The upper half of a cable junction's earthed skin is wanted, 2,000 a year, for flooded vaults at -40 to 65 °C; insulation is later injected inside it and must bond to it. With the bus's middle as datum, a live core 460 x 54 x 19 mm lies inside and needs at least 11 mm of insulation, a lower tray joins at height 0, and a 2.5 mm steel roof inside a 102 mm wide channel has its underside at 24 mm, with 80.5 mm holes at x = 0, ±101.6 and ±203.2 through which the part must pass, hold itself for assembly and make earth contact. A live post, at most 39 mm thick, rises from the core through the middle of each hole. Connector cuffs fit 76 mm collars up to 38.5 mm at x = -203.2, 101.6 and 203.2, while at x = -101.6 and 0 the skin continues to 99.5 mm round wells with 66.5 mm rims.

The skin must conduct, bond to the insulation and stretch through steel holes, so it is a moulded shell of carbon-filled EPDM, 2.5 mm thick over the block. At 88.9 mm wide it clears the channel by 6.5 mm a side, and its roof leaves 12 mm above the live core.

Each neck is 79.3 mm, 0.6 mm clear of its hole all round. Above it an 82 mm bead overlaps the steel by 0.75 mm a side, little enough to snap through. Four domed nubs on each neck are squeezed 1.25 mm by the hole's edge; these twenty contacts earth the skin however high the block sits.

Where the roof turns up into a collar, its inner edge faces the live posts, so it gets a 3 mm radius. At the seam the inner half of the wall is cut back by 4 mm, and the tray laps into it. Half a degree of draft frees the block from the mould.

The part in CadQuery (millimetres):

```python
"""Jacket top. Earthed conductive shell over the block, the collars and the wells."""

import cadquery as cq

PITCH = 101.6
BUSHINGS = [(i * PITCH, 0) for i in (-2, 1, 2)]
WELLS = [(i * PITCH, 0) for i in (-1, 0)]
CHANNEL_Z = 54
SHEET = 2.5
PORT_D = 80.5
BODY_L, BODY_W, BODY_H, BODY_CORNER_R, BODY_EDGE_R = 495.3, 88.9, 48, 12.7, 3.5
JACKET, LAP, DRAFT, THROAT_R = 2.5, 4, 0.5, 3
CORE_TAPER = 0.5  # a side, on short cores
ROOF_Z = CHANNEL_Z - SHEET
BUS_Z = ROOF_Z - BODY_H / 2
COLLAR_D, COLLAR_Z = 76, 66
BEAD_D, BEAD_H, BEAD_LAND = 82, 2, 0.5
NECK_D = PORT_D - 1.2
NUBS, NUB_D, NUB_R, NUB_SQUEEZE = 4, 4, 1.8, 1.25  # round each neck; they press on the port's edge and earth the jacket
WELL_FOOT_D, WELL_TOP_D, WELL_STEP_Z, WELL_STEP_H = 70.5, 69, 117, 3
GROOVE_D, GROOVE_Z = 65.5, 127


def half_block(inset, height):
    """The moulded block on one side of the jacket's seam."""
    outline = (
        cq.Sketch()
        .rect(BODY_L - 2 * inset, BODY_W - 2 * inset)
        .vertices()
        .fillet(BODY_CORNER_R - inset)
    )
    return cq.Workplane("XY").placeSketch(outline).extrude(height, taper=DRAFT)


def upper_block(inset=0):
    return half_block(inset, BODY_H / 2 - inset).edges(">Z").fillet(BODY_EDGE_R - inset)


def seam_lap():
    """The inner half of the jacket's wall, where the base reaches up into the top."""
    return half_block(JACKET / 2, LAP)


def turned(*points):
    """A solid of revolution about a way's axis, from its outside, bottom to top."""
    return (
        cq.Workplane("XZ", origin=(0, 0, -BUS_Z))
        .polyline([(0, points[0][1]), *points, (0, points[-1][1])])
        .close()
        .revolve(360, (0, 0, 0), (0, 1, 0))
    )


def add_ways(body, bushing, well):
    """The body with a bushing or a well at each way."""
    for x, y in BUSHINGS:
        body = body.union(bushing.translate((x, y, 0)))
    for x, y in WELLS:
        body = body.union(well.translate((x, y, 0)))
    return body


def jacket_room():
    """The inside of the jacket above its seam, rounded where an edge faces the conductor."""
    throat = (COLLAR_D / 2 - JACKET, ROOF_Z - JACKET)
    bushing = turned(throat, (COLLAR_D / 2 - JACKET - CORE_TAPER, COLLAR_Z))
    well = turned(
        throat,
        (WELL_FOOT_D / 2 - JACKET, COLLAR_Z - JACKET),
        (WELL_TOP_D / 2 - JACKET, WELL_STEP_Z - JACKET),
        (GROOVE_D / 2 - JACKET, WELL_STEP_Z + WELL_STEP_H),
        (GROOVE_D / 2 - JACKET - CORE_TAPER, GROOVE_Z),
    )
    room = add_ways(upper_block(JACKET), bushing, well)
    # the throats are the widest circles
    return room.edges("%CIRCLE").edges(cq.selectors.RadiusNthSelector(-1)).fillet(THROAT_R)


def earthing_nubs():
    """Stand round a neck; their domes lead them into the port."""
    nub = turned((NUB_D / 2, ROOF_Z - JACKET), (NUB_D / 2, CHANNEL_Z + BEAD_H)).edges(">Z").fillet(NUB_R)
    return (
        cq.Workplane("XY")
        .polarArray((PORT_D - NUB_D) / 2 + NUB_SQUEEZE, 0, 360, NUBS)
        .eachpoint(lambda loc: nub.val().moved(loc))
    )


collar = [
    (NECK_D / 2, ROOF_Z),
    (NECK_D / 2, CHANNEL_Z),
    (BEAD_D / 2, CHANNEL_Z),
    (BEAD_D / 2, CHANNEL_Z + BEAD_LAND),
    (COLLAR_D / 2, CHANNEL_Z + BEAD_H),
    (COLLAR_D / 2, COLLAR_Z),
]
bushing, nubs = turned(*collar), earthing_nubs()
well = turned(
    *collar,
    (WELL_FOOT_D / 2, COLLAR_Z),
    (WELL_TOP_D / 2, WELL_STEP_Z),
    (GROOVE_D / 2, WELL_STEP_Z + WELL_STEP_H),
    (GROOVE_D / 2, GROOVE_Z),
)
jacket = add_ways(upper_block(), bushing, well)
for x, y in BUSHINGS + WELLS:
    jacket = jacket.union(nubs.translate((x, y, 0)))

result = jacket.cut(jacket_room()).cut(seam_lap())
```
